A palletizing robot stands on a welded steel pedestal, and I need the member that ties two neighbouring legs together at the top. The legs are 120 x 120 x 12 angle irons at the corners of a 792 mm square, with their outer faces flush with it. That leaves 552 mm clear between the edges of two legs. A 25 mm steel plate lies on the legs and on your piece. The robot's feet stand near the corners and press with up to 15 kN each when the arm is stretched out. It also twists the pedestal with up to 7,800 N m as it swings. The shed is damp and dusty. Four per pedestal, 1,200 a year.

The piece fills a fixed gap and has to stiffen a plate, so a standard angle iron does the job with one saw cut at each end. I take 80 x 80 x 8 in S235, 552 mm long, which welds readily to the legs and the plate.

One flange lies flat under the plate and gives it an 80 mm wide seat. The other hangs down flush with the legs' outer faces, so each end has an 80 mm deep joint against the twist.

The feet press near the ends, but even 15 kN at mid-span gives 15,000 × 552 / 4 = 2,070 N m. With a section modulus of about 12,600 mm³, that is 164 MPa, 70% of the steel's yield. There are no holes. Paint can't reach between the upper flange and the plate, so fillet welds run unbroken round that flange and shut the gap. The rail is then painted together with the welded frame, and no bare joint is left for the damp.

The part in FreeCAD (millimetres):

```python
"""Pedestal rail. Its length runs along Z from one end, with the angle's outer corner on the axis; as fitted, X points inward under the plate and Y points down."""

import FreeCAD as App
import Part
from FreeCAD import Vector

PEDESTAL_W = 800
TOP_LIP = 4
LEG_ANGLE = (120, 120, 12)
RAIL_ANGLE = (80, 80, 8)
LEG_AT = PEDESTAL_W / 2 - TOP_LIP
RAIL_L = 2 * (LEG_AT - LEG_ANGLE[0])


def angle_iron(w, h, t, length):
    corners = [(0, 0), (w, 0), (w, t), (t, t), (t, h), (0, h), (0, 0)]
    outline = Part.makePolygon([Vector(x, y, 0) for x, y in corners])
    return Part.Face(outline).extrude(Vector(0, 0, length))


result = angle_iron(*RAIL_ANGLE, RAIL_L)
Part.show(result)
```
